A geared motor sits beside a walker's rear wheel, on its inner side. This part closes the gear chamber and carries the wheel's bearings. Positions run outward along the axle from the frame's middle plane.

- Housing: flat face at 18, bore 72 mm, outside 87 mm. Four M3 threads on a 39.5 mm radius at 30°, 150°, 210° and 330° from the leg. Its lug for the brake wire, 55 to 60 mm from the axle along the leg, reaches out to 20.9.
- A ring gear in that bore ends at 15. It must be kept in, but not clamped.
- A turning carrier, 50 mm across, ends at 19.2.
- Two bearings 12 × 24 × 6, at 21.5 to 27.5 and 35 to 41. Their outer rings stand still.
- The turning hub has a central recess of 17 mm radius from 30 outward; its ribs begin at 30. The tyre's inner edge has a radius of 64.5 mm and starts at 22.
- Wheel load 350 N in the plane at 38; side thrust 100 N either way at the ground, 75 mm below the axle.
- Rain and grit must be kept from the wheel's inside.
- 4,000 a year.

Side thrust tips the wheel with 100 × 0.075 = 7.5 N m. Over bearing centres 13.5 mm apart that makes about 560 N on each, and the outer one also takes the wheel's 350 N, so the seats must be rigid and in line. Die-cast A380 gives the shape; pilot and seats are then turned.

- The flange lies on the housing's face. A pilot 2.7 mm deep centres it and stops 0.3 mm short of the ring gear, so the screws clamp metal on metal.
- A neck with walls of about 4 mm carries the bearings and fits inside the hub's recess.
- A 7.5 mm long shoulder between the seats takes thrust both ways.
- The inner face stands 1.3 mm clear of the carrier.
- A thin disc of 61.5 mm radius reaches 1.6 mm into the tyre's edge, with 3 mm of gap round it. It sheds spray without rubbing. Its inner face, at 21.4, clears the brake wire's lug by 0.5 mm.
- The screw heads sit in a ring-shaped recess, on 3 mm of metal.

The part in CadQuery (millimetres):

```python
"""Drive nose. Shuts the wheel's inner side and keeps the ring gear in. A shoulder between the wheel's bearings takes thrust both ways"""

import math
import cadquery as cq

DRIVE_D = 88
GEAR_FLOOR = 6.5
GEAR_W = 8
RING_D = 72
GEAR_MOUTH = 18
CARRIER_T = 4
WHEEL_BEARINGS = (21.5, 35)
NOSE_SCREW_R = 39.5
NOSE_ANGLES = (30, 150, 210, 330)
RING_PLAY = 0.3  # end play of the ring gear, which its keys hold, so that the nose seats on the housing alone
SHIELD_R = 61.5
SHIELD_W = 21.4
FIT = 0.01
LEAD_IN = 0.5  # at the mouth of each seat
BEARINGS = {"608": (8, 22, 7, 12.5), "6001": (12, 28, 8, 17.1), "6901": (12, 24, 6, 15.8), "688": (8, 16, 5, 10.6)}


def polar(radius, angle):
    return (radius * math.cos(math.radians(angle)), radius * math.sin(math.radians(angle)))


PLANET_W = GEAR_FLOOR + 0.35
CARRIER_W = PLANET_W + GEAR_W + 0.35
RING_TOP, NOSE_TOP, NOSE_FACE = GEAR_FLOOR + GEAR_W + 0.5, WHEEL_BEARINGS[1] + BEARINGS["6901"][2], GEAR_MOUTH + 3
NOSE_SCREWS = [polar(NOSE_SCREW_R, a) for a in NOSE_ANGLES]
NOSE_INNER, NOSE_SHOULDER = CARRIER_W + CARRIER_T + 1.3, (WHEEL_BEARINGS[0] + BEARINGS["6901"][2], WHEEL_BEARINGS[1])
NOSE_FOOT = RING_TOP + RING_PLAY

seat = (BEARINGS["6901"][1] - FIT) / 2
nose_profile = [
    (RING_D / 2 - 3.5, NOSE_FOOT),
    (RING_D / 2 - 0.6, NOSE_FOOT),
    (RING_D / 2 - 0.02, NOSE_FOOT + 0.6),
    (RING_D / 2 - 0.02, GEAR_MOUTH),
    (DRIVE_D / 2, GEAR_MOUTH),
    (DRIVE_D / 2 + 2.5, SHIELD_W),
    (SHIELD_R, SHIELD_W),
    (SHIELD_R - 0.1, SHIELD_W + 2.2),
    (DRIVE_D / 2 - 0.6, SHIELD_W + 2.2),
    (DRIVE_D / 2 - 1, NOSE_FACE),
    (RING_D / 2 - 0.5, NOSE_FACE),
    (RING_D / 2 - 3, NOSE_INNER + 3),
    (seat + 4.2, NOSE_INNER + 3),
    (seat + 3.5, NOSE_TOP),
    (seat - 1.6, NOSE_TOP),
    (seat - 2, NOSE_INNER),
    (RING_D / 2 - 5, NOSE_INNER),
]


def is_circle(edge, radius):
    return edge.geomType() == "CIRCLE" and abs(edge.radius() - radius) < 1e-3


# body, with a fillet at the root of the hub
nose = (
    cq.Workplane("XZ")
    .polyline(nose_profile)
    .close()
    .revolve(360, (0, 0, 0), (0, 1, 0))
    .edges()
    .filter(lambda e: is_circle(e, seat + 4.2))
    .fillet(2)
)

# bearing seats, one from each end
for mouth, floor in zip((NOSE_INNER, NOSE_TOP), NOSE_SHOULDER):
    nose = nose.cut(cq.Workplane("XY", origin=(0, 0, mouth)).circle(seat).extrude(floor - mouth))

nose = (
    nose.edges()
    .filter(lambda e: is_circle(e, seat) and min(abs(e.Center().z - z) for z in (NOSE_INNER, NOSE_TOP)) < 1e-3)
    .chamfer(LEAD_IN)
)

# screw holes
nose = nose.cut(
    cq.Workplane("XY", origin=(0, 0, GEAR_MOUTH))
    .pushPoints(NOSE_SCREWS)
    .circle(3.4 / 2)
    .extrude(NOSE_FACE - GEAR_MOUTH)
)

result = nose
```
